Design the deck of a small underwater vehicle: the floor that joins its two sides and carries the pressure housing. One a year, for pool and sea water.

Datum: the deck's middle, x forward, y to port.
- Side plates: 381 mm long, inner faces 229 mm apart.
- Support angles under both long edges reach in to y = ±89.5. Fixings of 4 mm at x = ±171.5 and ±81, y = ±100.5.
- Post cleats on top: 4 mm fixings at x = ±41.3, y = ±100.5.
- Housing feet, 32 mm long: M4 at x = 151, 164, -115 and -128, y = ±82.
- Ballast hangs on M4 studs at (162, ±40) and (27, ±40).
- A foam block 25 x 176 mm and two pairs of cables are strapped to the tail edge.

Design load, on the safe side: the whole vehicle's snatch of 178 N through one pair of feet. Keep it light, and let water drain.

The loads enter close to the edges, so a thin plate will do. I take 3 mm aluminium 6061, cut flat by laser, with the rivet and stud holes drilled and the whole painted. Left sharp from the laser, its edges would chafe the straps and cables at the tail and cut hands. So 0.3 mm comes off all round the outline and the windows, above and below, before it is painted.

It is 381 x 228 mm, which leaves 0.5 mm to each side plate, so the angles set the width and not the deck's edge.

Three windows, each 179 mm wide, stop at the angles' inner edges. They take out about 330 g and drain the deck. What remains are bands where something is fixed: 60 mm at the bow for front feet and ballast, 26 mm amidships for the second pair of studs, 42 mm under the rear feet, and 25 mm at the tail for straps to pass round.

Of the two bands that carry feet, the rear one is the weaker. With 89 N a side, 18.5 mm from the rivets, it bends at 1,650/49.5 = 33 MPa across its screw holes. The yield is 240.

The part in build123d (millimetres):

```python
"""Deck."""

from build123d import *

FRAME_L = 381
FRAME_W = 235
PLATE_T = 3
POST_X = 41.3
WINDOW_R = 4
EDGE_BREAK = 0.3  # spares straps, cables and hands
ANGLE_LEG = 25
SIDE_Y = FRAME_W / 2
INNER_Y = SIDE_Y - PLATE_T
RAIL_Y = INNER_Y - ANGLE_LEG  # inner edge of the support angles
DECK_WINDOWS = ((40, 130), (-100, 14), (-165, -142))
M4_CLEAR = 4.5
RIVET_HOLE = 4.1
RIVETS_X = (-171.5, -81, 81, 171.5)
RIVET_Y = INNER_Y - 14
DECK_PLAY = 0.5  # to each side plate; the angles set the frame's width
TRIM_PITCH = 80
TRIM_X, MIDSHIP_X = 162, (DECK_WINDOWS[0][0] + DECK_WINDOWS[1][1]) / 2
TUBE_L = 312
TUBE_FRONT = 174
TUBE_REAR = TUBE_FRONT - TUBE_L
CRADLE_L = 32
CRADLE_SCREWS = (13, 164)  # pitch along and across
CRADLES_X = (TUBE_FRONT - CRADLE_L / 2 - 0.5, TUBE_REAR + CRADLE_L / 2 + 0.5)
CUT = Mode.SUBTRACT
SIDES = (1, -1)  # port, starboard


def span(middle, width):
    return middle - width / 2, middle + width / 2


def corners(pitch, middle=(0, 0)):
    return [(u, v) for u in span(middle[0], pitch[0]) for v in span(middle[1], pitch[1])]


DECK_RIVETS = [(x, s * RIVET_Y) for s in SIDES for x in RIVETS_X]
DECK_SCREWS = [p for x in CRADLES_X for p in corners(CRADLE_SCREWS, (x, 0))]
CLEAT_RIVETS = [(end * POST_X, s * RIVET_Y) for s in SIDES for end in SIDES]
TRIM_STUDS = [(x, y) for x in (TRIM_X, MIDSHIP_X) for y in span(0, TRIM_PITCH)]

with BuildPart() as deck:
    with BuildSketch():
        RectangleRounded(FRAME_L, 2 * (INNER_Y - DECK_PLAY), 1)
        for x0, x1 in DECK_WINDOWS:
            with Locations(((x0 + x1) / 2, 0)):
                RectangleRounded(x1 - x0, 2 * RAIL_Y, WINDOW_R, mode=CUT)
    extrude(amount=PLATE_T)
    rims = deck.edges().group_by(Axis.Z)
    chamfer(rims[0] + rims[-1], EDGE_BREAK)  # outline and windows, below and above
    for d, spots in ((RIVET_HOLE, DECK_RIVETS + CLEAT_RIVETS), (M4_CLEAR, DECK_SCREWS), (4, TRIM_STUDS)):
        with Locations(*spots):
            Hole(d / 2)

result = deck.part
```
